Inside a 600 V breaker, each of three poles has a conductor that joins the fixed contact to the cable lug and carries 50 A; 9,000 are needed a year. It lies on a moulded floor, and in mm from the centre of its contact tip (7 long, 5 wide, brazed on top) toward the cable, an M4 screw from behind must hold it at 20.5 against the cable's pull, and an M5 screw from behind clamps it to a 14 mm square lug at 34.5. An insulating barrier at 19.9 to 21.4 leaves an opening 12.4 wide and 3.2 high, with a notch in its middle, 4.5 wide and up to 4.5 above the floor, for the M4 screw's tip, a rib on the floor stands 9.2 behind the tip's centre, and the case ends at 44.5.

The barrier's opening sets the section: 12 × 3 mm passes it with 0.2 mm to spare on each side and above. The narrowest place that carries the full current is beside the M4 hole, with 50 / ((12 − 4) × 3) = 2.1 A/mm². At the M5 hole the current is already passing up into the lug.

At 9,000 a year a die pays, so the strap is stamped from 3 mm copper. It stays flat, as contact, barrier and lug all lie in one line.

The M4 hole is tapped in the strap itself, where 3 mm gives 3 / 0.7 = 4.3 turns and no nut stands in the barrier's way. The M5 hole is a plain 5.5 mm, since that screw threads into the lug.

The strap runs from 5 mm behind the tip's centre, which leaves 1.5 mm round its end, to 8 mm past the lug's screw, so the lug's full length rests on it. Silver plating, 3 µm thick, keeps the clamped joint conducting.

CAD program (CadQuery, mm):

```python
"""Line strap. Y runs toward the cable from the middle of the breaker's case, so the contact tip's centre is at CONTACT_Y; Z = 0 is the face on the moulded floor."""

import cadquery as cq

CLEAR = {2.9: 3.2, 3: 3.4, 3.5: 3.8, 4: 4.5, 5: 5.5, 6: 6.6}  # clearance holes
STRAP_W = 12
STRAP_T = 3
STRAP_END = 78
LUG_Y = 70
CONTACT_Y = 35.5
STRAP_SCREW_Y = 56

strap_start = CONTACT_Y - 5

strap = (
    cq.Workplane("XY")
    .center(0, (strap_start + STRAP_END) / 2)
    .rect(STRAP_W, STRAP_END - strap_start)
    .extrude(STRAP_T)
    .edges("|Z")
    .fillet(1.5)
)
strap = strap.cut(cq.Workplane("XY").center(0, LUG_Y).circle(CLEAR[5] / 2).extrude(STRAP_T))
strap = strap.cut(cq.Workplane("XY").center(0, STRAP_SCREW_Y).circle(4 / 2).extrude(STRAP_T))

result = strap
```
